Two leads leave a servo motor through a window in the flat top of its encoder cover. This part covers the window, turns the leads forward and holds them. Datum: x = 0 midway on the hood, rearward; z = 0 on the cover's top.

- Cover top: x = -12.5 to 11.5, flat over a width of 34 mm; window 9 x 16 mm centred at x = 2; M2.5 threads at x = -5.5 and 4.5, y = ±13.5.
- Gasket 19 x 22 x 1 mm, centred, to be squeezed by a fifth.
- Leads: 5 mm, at y = ±4.5, z = 5, leaving toward -x. Each has a crimped ring 8 x 8 x 3 mm, x = -5.9 to -2.9.
- Rubber grommet round both leads: neck 16.7 x 8.8 mm, 1.7 mm long from x = -10.5, with a rim behind it 18.2 x 9.8 x 1 mm.
- 80 N pull or push on a lead, and twisting.
- At most 17 mm high; 115 °C, splashes.
- Yearly need: 20,000.

The leads' pull has to end in metal, because the grommet is soft. Two ribs hang from the roof, before and behind the crimped rings, with 5.2 mm slots for the leads. The rings are square, so gasket and roof soon stop them from turning. At 80 N and a 5 mm lever the rib's 2 mm root sees about 75 MPa, well within A380.

The hood is die-cast to size. Slots, grommet notch and gasket bed all open downward and have draft, so a two-part die does without slides. It measures 33 x 21 x 12 mm, and its roof is 2 mm thick and falls to the sides and rear.

The gasket's bed is 0.8 mm deep, so the hood lands on the cover with the rubber squeezed by a fifth. The notch is 0.2 mm smaller than the grommet's neck. The four screws sit in pockets open to the sides, on 6 mm floors.

CAD program (build123d, mm):

```python
"""Cable hood."""

import math
from build123d import *

CORE_DRAFT = 3
CAST_FILLET = 0.8
CLEARANCE_HOLE = {2.5: 2.9, 3: 3.4}
HOOD_LONG = 21
HOOD_WIDE = 33
HOOD_HIGH = 12
HOOD_EAVES = 8
HOOD_TOP_WIDE, HOOD_TOP_LONG, HOOD_EDGE, HOOD_DRAFT = 21, 10, 0.5, 1.5
HOOD_SCREWS = [(x, y) for x in (-5.5, 4.5) for y in (-13.5, 13.5)]
HOOD_POCKET, HOOD_FLOOR, POCKET_EDGE = 6, 6, 0.35
HOOD_WALL, HOOD_FRONT_WALL, HOOD_REAR_WALL, HOOD_ROOM_WIDE, ROOM_DRAFT = 2, 1.5, 3, 18.6, 2
GASKET_LONG = 19
GASKET_WIDE = 22
GASKET_ROOM = 0.8
GASKET_PLAY = 0.1
NECK_WIDE = 16.5
NECK_HIGH = 8.6
NECK_LONG = 1.7
GROMMET_RIM = 1
LEAD_D, LEAD_SPACING, LEAD_HIGH = 5, 9, 5
LEAD_PLACES = [-LEAD_SPACING / 2, LEAD_SPACING / 2]
STOP_RING_FROM = 4.6
STOP_RING_SIDE = 8
STOP_RING_LONG = 3
HOOD_RIB, RIB_SLOT = 1.3, LEAD_D + 0.2
UP = (Align.CENTER, Align.CENTER, Align.MIN)


def lean(length, angle):
    return length * math.tan(math.radians(angle))


def arch(x, wide, high, radius, foot=0):
    """An outline across the hood at x: drafted sides and round upper corners."""
    slope = lean(high - foot, 2)
    with BuildSketch(Plane.YZ.offset(x)) as face:
        Polygon((-wide / 2, foot), (wide / 2, foot), (wide / 2 - slope, high), (slope - wide / 2, high), align=None)
        fillet(face.vertices().group_by(Axis.Y)[-1], radius)
    return face.sketch


def hood_ribs():
    """The two ribs that hang from the roof before and behind the stop rings, each with a slot for each lead."""
    roof, first = HOOD_HIGH - HOOD_WALL, STOP_RING_FROM - HOOD_LONG / 2
    off, spread = HOOD_RIB / 2 + lean(LEAD_HIGH + STOP_RING_SIDE / 2, ROOM_DRAFT), lean(LEAD_HIGH, ROOM_DRAFT)
    with BuildPart() as ribs:
        with BuildSketch():
            with Locations((first - off, 0), (first + STOP_RING_LONG + off, 0)):
                Rectangle(HOOD_RIB, HOOD_WIDE)
        extrude(amount=roof, taper=-ROOM_DRAFT)
        with BuildSketch(Plane.YZ):
            with Locations([(y, LEAD_HIGH) for y in LEAD_PLACES]):
                Circle(RIB_SLOT / 2)
                Trapezoid(RIB_SLOT + 2 * spread, LEAD_HIGH, 90 - ROOM_DRAFT, align=(Align.CENTER, Align.MAX))
        extrude(amount=HOOD_LONG, both=True, mode=Mode.SUBTRACT)
    return ribs.part


def hood_room():
    """What the core leaves under the hood: room for the grommet, the stop rings and the cores, and the gasket's bed."""
    front, rear, ribs = -HOOD_LONG / 2, HOOD_LONG / 2, hood_ribs()
    ridge, roof = front + HOOD_TOP_LONG, HOOD_HIGH - HOOD_WALL
    with BuildPart() as room:
        with BuildSketch():
            with Locations(((HOOD_FRONT_WALL - HOOD_REAR_WALL) / 2, 0)):
                RectangleRounded(HOOD_LONG - HOOD_FRONT_WALL - HOOD_REAR_WALL, HOOD_ROOM_WIDE, CAST_FILLET)
        extrude(amount=roof, taper=ROOM_DRAFT)
        with BuildSketch(Plane.XZ):
            Polygon((ridge, roof), (rear, HOOD_EAVES - HOOD_WALL), (rear, HOOD_HIGH), (ridge, HOOD_HIGH), align=None)
        extrude(amount=HOOD_WIDE, both=True, mode=Mode.SUBTRACT)
        extrude(arch(front, NECK_WIDE, NECK_HIGH, 2.5), NECK_LONG + GROMMET_RIM / 2)
        add(ribs, mode=Mode.SUBTRACT)
        with BuildSketch():
            RectangleRounded(GASKET_LONG + 2 * GASKET_PLAY, GASKET_WIDE + 2 * GASKET_PLAY, 1 + GASKET_PLAY)
        extrude(amount=GASKET_ROOM, taper=CORE_DRAFT)
    return room.part


end, side, room = HOOD_LONG / 2, HOOD_WIDE / 2, hood_room()
eaves_in, top_in = lean(HOOD_EAVES, HOOD_DRAFT), lean(HOOD_HIGH, HOOD_DRAFT)
with BuildPart() as hood:
    # the roof falls to both sides and to the rear
    with BuildSketch(Plane.YZ):
        Polygon((0, 0), (side, 0), (side - eaves_in, HOOD_EAVES), (HOOD_TOP_WIDE / 2, HOOD_HIGH), (0, HOOD_HIGH), align=None)
        mirror(about=Plane.YZ)
    extrude(amount=HOOD_LONG, both=True)
    with BuildSketch(Plane.XZ):
        Polygon((-end, 0), (end, 0), (end - eaves_in, HOOD_EAVES), (HOOD_TOP_LONG - end, HOOD_HIGH), (top_in - end, HOOD_HIGH), align=None)
    extrude(amount=HOOD_WIDE, both=True, mode=Mode.INTERSECT)
    fillet(hood.faces().filter_by(lambda face: abs(face.normal_at().Z) < 0.1).edges().filter_by(lambda edge: edge.center().Z > 1), HOOD_EDGE)
    # screw pockets, open to the sides
    with BuildSketch(Plane.XY.offset(HOOD_FLOOR)):
        with Locations([(x, y + math.copysign(HOOD_POCKET / 2, y)) for x, y in HOOD_SCREWS]):
            SlotCenterToCenter(HOOD_POCKET, HOOD_POCKET, rotation=90)
    extrude(amount=HOOD_HIGH, taper=-2, mode=Mode.SUBTRACT)
    fillet(hood.edges(Select.NEW).filter_by(lambda edge: edge.center().Z > HOOD_FLOOR + POCKET_EDGE), POCKET_EDGE)
    with Locations(HOOD_SCREWS):
        Cone(CLEARANCE_HOLE[2.5] / 2, CLEARANCE_HOLE[2.5] / 2 + lean(HOOD_FLOOR, 2), HOOD_FLOOR, align=UP, mode=Mode.SUBTRACT)
    add(room, mode=Mode.SUBTRACT)

result = hood.part
```
